A wire saw slices a sapphire crystal that hangs from a steel plate. Between the two sits a part in which the wires end their cut.
- Plate: a flat gluing face 90 mm wide and 300 mm long, 100 mm above the crystal's axis.
- Crystal: 160 mm in diameter, up to 300 mm long and 24 kg, hanging under this part.
- The 0.25 mm diamond wires come from below and run up to 10 mm beyond the crystal's top. Meanwhile the work rocks by ±10° about the crystal's axis.
- The wires must not cut right through this part, as the finished slices hang from it until they are unloaded.
- Water with 5% concentrate runs over it for up to 10 hours.
- Every cut uses one up. We supply one with each machine, 60 a year.

This part is cut into every time, so it has to be a plain block that the diamond wire can enter and that takes glue on both faces. I mill it from phenolic laminate.

Its underside is hollowed to a radius of 80 mm, so the crystal beds in an even film of glue. That leaves 20 mm over the crystal's top. Rocking deepens the wires' 10 mm there to about 11.5 mm, so 8.5 mm stays whole.

Rocking brings the wires closer to the plate at the sides. With a width of 70 mm, the uncut root is still about 2.3 mm thick at its edges. At the plate's full 90 mm it would thin to about 0.5 mm there.

The length of 300 mm fills the plate's face and backs the longest crystal from end to end. The crystal's weight loads the upper glue joint with only 24 x 9.81 / (70 x 300) = 0.011 MPa.

The model, in build123d:

```python
"""Beam."""

from build123d import *

WORK_D = 160
WORK_L = 300
BEAM_TOP = 100
CUT = Mode.SUBTRACT


def span(size):
    """From and to; a single number is a width about the middle."""
    return sorted(size) if isinstance(size, (tuple, list)) else (-size / 2, size / 2)


def length(ends):
    return abs(ends[1] - ends[0])


def block(x, y, z, r=0, along=Axis.Z, mode=Mode.ADD):
    """A box between the given faces, its edges along one axis rounded."""
    x, y, z = span(x), span(y), span(z)
    box = Solid.make_box(length(x), length(y), length(z), Plane((x[0], y[0], z[0])))
    add(box.fillet(r, box.edges().filter_by(along)) if r else box, mode=mode)


def rod(d, z, spots=((0, 0),), on=Location(), mode=Mode.ADD):
    """Cylinders along the z of a frame."""
    z = span(z)
    add([Solid.make_cylinder(d / 2, length(z), Plane((x, y, z[0]))).moved(on) for x, y in spots], mode=mode)


def bore(d, z, spots=((0, 0),), on=Location()):
    rod(d, z, spots, on, CUT)


with BuildPart() as part:
    block(70, (WORK_D / 2 - 10, BEAM_TOP), WORK_L)
    bore(WORK_D, WORK_L)

result = part.part
```
